Our turbopump's rotor passes two critical speeds on its way to 42,000 rpm, so both its ball bearings must float in rubber. This part links a bearing to the rubber.

The bearing measures 17 × 35 × 10 mm. Its steel inner ring is 22.8 mm over the shoulder and must touch nothing fixed. Take the bearing's lower face as zero. At the upper bearing, a retainer with a 30 mm hole closes the seat at +10 mm, and the seat's floor, with a 31 mm hole, lies at −2.1 mm. At the lower one, a 41.5 × 34 mm wave spring pushes up at −2 mm with 80 N. Both seats are 42.2 mm bores in aluminium, and each takes two O-rings of 39.5 × 1.5 mm.

Unbalance adds 0.8 g mm × (4,400 rad/s)² = 15 N in each of the rotor's two balancing planes, turning with the shaft. The part works in vacuum at up to 80 °C. Each pump takes two, so 200 a year.

A short sleeve with a lip can hold the bearing inside and the rubber outside. It is turned from 304 stainless steel, with bearing seat and ring grooves in one chucking, so that they run true to each other. Between 20 and 80 °C a 304 seat opens from the bearing's steel ring by about 0.01 mm; aluminium would open by 0.024.

The Ø35 H7 seat is 10 mm deep, so the bearing ends flush and the retainer holds both. The lip is 2 mm thick with a Ø31 opening. It carries the outer ring on a 2 mm wide ledge, takes the spring's 80 N, and clears the inner ring by 4.1 mm.

Outside, Ø42 leaves 0.1 mm all round in the bore, which is as far as the bearing can move sideways. The two grooves are 2 mm wide with a Ø39.8 root. That gives the 1.5 mm cord 1.2 mm of room, a squeeze of 20%, and leaves 2.4 mm of wall under each groove.

The model, in build123d:

```python
"""Bearing carrier. A sleeve round the bearing's outer ring; two O-rings hold it clear of the housing."""

from build123d import *

BEARING_D = 35
BEARING_W = 10
CARRIER_D = 42
CARRIER_LIP = 2
DAMPER_ROOT, DAMPER_W, DAMPERS_Z = 39.8, 2, (1, 7)
SHAFT_WAY = 31
CUT = Mode.SUBTRACT
UP = (Align.CENTER, Align.CENTER, Align.MIN)
HERE = [Location()]


def on(frames, places):
    """Each of the places, taken in each of the frames."""
    frames = frames if isinstance(frames, list) else [frames]
    return [f * p for f in frames for p in (places if isinstance(places, list) else [places])]


def rod(d, z0, z1, at=HERE, mode=Mode.ADD):
    with Locations(*on(at, Pos(0, 0, z0))):
        Cylinder(d / 2, z1 - z0, align=UP, mode=mode)


def bore(d, z0, z1, at=HERE):
    rod(d, z0, z1, at, CUT)


def outline_of(points):
    """A face through points (u, v), or (u, v, radius) for a rounded corner."""
    with BuildSketch() as outline:
        with BuildLine():
            Polyline(*[p[:2] for p in points], close=True)
        make_face()
        for u, v, radius in (p for p in points if len(p) == 3):
            fillet(outline.vertices().sort_by_distance((u, v, 0))[0], radius)
    return outline.face()


def turned(points, at=HERE, mode=Mode.ADD):
    """Revolves the profile (diameter, z) about z."""
    profile = Plane.XZ * outline_of([(p[0] / 2, *p[1:]) for p in points])
    with Locations(*on(at, HERE)):
        add(Solid.revolve(profile, 360, Axis.Z), mode=mode)


def ring(outside, inside, z0, z1):
    with BuildPart() as p:
        rod(outside, z0, z1)
        bore(inside, z0, z1)
    return p.part


with BuildPart() as p:
    turned([(SHAFT_WAY, -CARRIER_LIP), (CARRIER_D - 0.6, -CARRIER_LIP), (CARRIER_D, 0.3 - CARRIER_LIP), (CARRIER_D, BEARING_W), (BEARING_D + 1, BEARING_W),
            (BEARING_D, BEARING_W - 0.5), (BEARING_D, 0), (SHAFT_WAY, 0)])
    with Locations(*[Pos(0, 0, z) for z in DAMPERS_Z]):
        add(ring(CARRIER_D, DAMPER_ROOT, -DAMPER_W / 2, DAMPER_W / 2), mode=CUT)

result = p.part
```
